This piece ends a drone's folding arm at the hub. Datum: the hub fork's flat stop face is x = 0 on the arm's axis; x runs outward, z up; mm.

- Fork gap 30.2; the cheeks end at x 15, and the latch's catch pin, 6 diameter, crosses between them at x 9, z 18. Hinge pin, 6 diameter, at x 7, z -17, in two flanged bushes: 8 outside, 9 long, flange 1.
- The arm swings 90° down and stops against the fork's face; two of the six stop sooner, at 78°, on a skid. Latched, it needs slight play at the stop face.
- Arm tube: 30 outside, starting at x 20, fixed for good. A 3.2 hole in its top at x 61 takes an M3 locating screw.
- Latch lever, 10 wide, on a 4 mm cross pin, 16 long, at x 33, z 23. Its spring, 7 diameter, stands at x 51 on z 16.5.
- Three leads pass along the axis through an 18 mm way.
- Loads: rotor thrust of 110 N upward at x 479; 2.1 kN pull on the lever pin in a landing.
- Rain. 480 a year.

Tongue, tube seat and latch lugs must stay true to one another, so I mill them from one block. 7075 suits the small lugs: the pin bears on 2.9 mm of each, 2,100 / (2 x 2.9 x 4) = 91 MPa in a landing.

The tongue is 28 mm wide, which leaves room for both bush flanges in the fork. Its end stands 0.2 mm off the stop face for the latch's play. Thrust closes that gap at the upper edge, 30 mm above the pin, with 52 N m / 30 mm = 1.7 kN. The underside lies 7 mm below the pin, as far as the fork's face is from it, so it lands flat there at 90 degrees. The lower inner corner is rounded 9 mm; left square, it would strike the face on the way.

The tube is bonded 47 mm deep in a 30.1 mm bore, with an M3 thread for a locating screw. The 18 mm cable way is chamfered where the leads bend over it when folded.

The model, in CadQuery:

```python
"""Arm socket."""

import math
import cadquery as cq

LEAD = 0.5  # lead-in chamfer
BOND = 0.03  # play of a dowel pin that is set in retaining compound
HUB_GAP = 48
PIN_X = 7
PIN_Z = -17
BUSH_D = 8
TONGUE_W, TONGUE_L, TONGUE_TOP, TONGUE_R = 28, 16, 13, 9
LATCH_PLAY = 0.2  # at the stop face, so that the hook drops at every tolerance; thrust lifts the arm by this much
SOCKET_L = 67
SLEEVE_D = 36
TUBE_D = 30
TUBE_PLAY = 0.1
TUBE_SEAT = 20
CABLE_WAY = 18
RIB_W, RIB_TOP, RIB_BLEND, LUG_X, LUG_L, LUG_TOP = 17, 19, 8.5, 32, 11, 26.5
LEVER_X = 33
LEVER_Z = 23
LEVER_PIN = 4
SPINE_W = 10
SPRING_X = 51
SPRING_D = 7
SPRING_Z = 16.5
SOCKET_KEY_X = 61


def ribbed_round(plane, d, width, reach, blend):
    """A circle with a rib toward +x, blended into it."""
    y = width / 2 + blend
    x = math.sqrt((d / 2 + blend) ** 2 - y * y)
    k = d / 2 / (d / 2 + blend)
    a = math.atan2(y, x) / 2 - math.radians(135)
    mid_x, mid_y = x + blend * math.cos(a), y + blend * math.sin(a)
    return (
        cq.Workplane(plane)
        .moveTo(reach, -width / 2)
        .lineTo(x, -width / 2)
        .threePointArc((mid_x, -mid_y), (k * x, -k * y))
        .threePointArc((-d / 2, 0), (k * x, k * y))
        .threePointArc((mid_x, mid_y), (x, width / 2))
        .lineTo(reach, width / 2)
        .close()
    )


low = -HUB_GAP / 2
sleeve = ribbed_round(
    cq.Plane(origin=(TONGUE_L, 0, 0), xDir=(0, 0, 1), normal=(1, 0, 0)), SLEEVE_D, RIB_W, LUG_TOP, RIB_BLEND
).extrude(SOCKET_L - TONGUE_L)

# only the lever's two lugs stand above the rib
lugs = (
    cq.Workplane("XY", origin=(LUG_X, 0, RIB_TOP))
    .rect(LUG_L, SLEEVE_D)
    .extrude(20)
    .cut(cq.Workplane("XY", origin=(LUG_X, 0, RIB_TOP)).rect(LUG_L, SPINE_W + 0.2).extrude(20))
)
above = cq.Workplane("XY", origin=(0, 0, RIB_TOP)).rect(2 * SOCKET_L + 2, SLEEVE_D).extrude(20).cut(lugs)

tongue = (
    cq.Workplane("XY")
    .box(TONGUE_L - LATCH_PLAY, TONGUE_W, TONGUE_TOP - low, centered=(False, True, False))
    .translate((LATCH_PLAY, 0, low))
    .edges("<X and <Z")
    .fillet(TONGUE_R)
)

part = sleeve.cut(above).union(tongue)
part = (
    part.copyWorkplane(cq.Workplane("YZ", origin=(SOCKET_L, 0, 0)))
    .cskHole(TUBE_D + TUBE_PLAY, TUBE_D + TUBE_PLAY + 2 * LEAD, 90, SOCKET_L - TUBE_SEAT)
    .copyWorkplane(cq.Workplane("YZ", origin=(SOCKET_L, 0, 0)))
    .hole(CABLE_WAY, SOCKET_L)
    # the leads bend over this edge when the arm is folded
    .copyWorkplane(cq.Workplane("ZY", origin=(LATCH_PLAY, 0, 0)))
    .cskHole(CABLE_WAY, CABLE_WAY + 2, 90, 2)
    .copyWorkplane(cq.Workplane("ZX", origin=(PIN_X, TONGUE_W / 2, PIN_Z)))
    .cskHole(BUSH_D, BUSH_D + 2 * LEAD, 90, TONGUE_W)
    .copyWorkplane(cq.Workplane("XZ", origin=(PIN_X, -TONGUE_W / 2, PIN_Z)))
    .cskHole(BUSH_D, BUSH_D + 2 * LEAD, 90, TONGUE_W)
    .copyWorkplane(cq.Workplane("ZX", origin=(LEVER_X, SLEEVE_D / 2, LEVER_Z)))
    .hole(LEVER_PIN + BOND, SLEEVE_D)
    .copyWorkplane(cq.Workplane("XY", origin=(SPRING_X, 0, RIB_TOP)))
    .hole(SPRING_D + 0.5, RIB_TOP - SPRING_Z)
    .copyWorkplane(cq.Workplane("XY", origin=(SOCKET_KEY_X, 0, RIB_TOP)))
    .hole(3, 6)
)

result = part
```
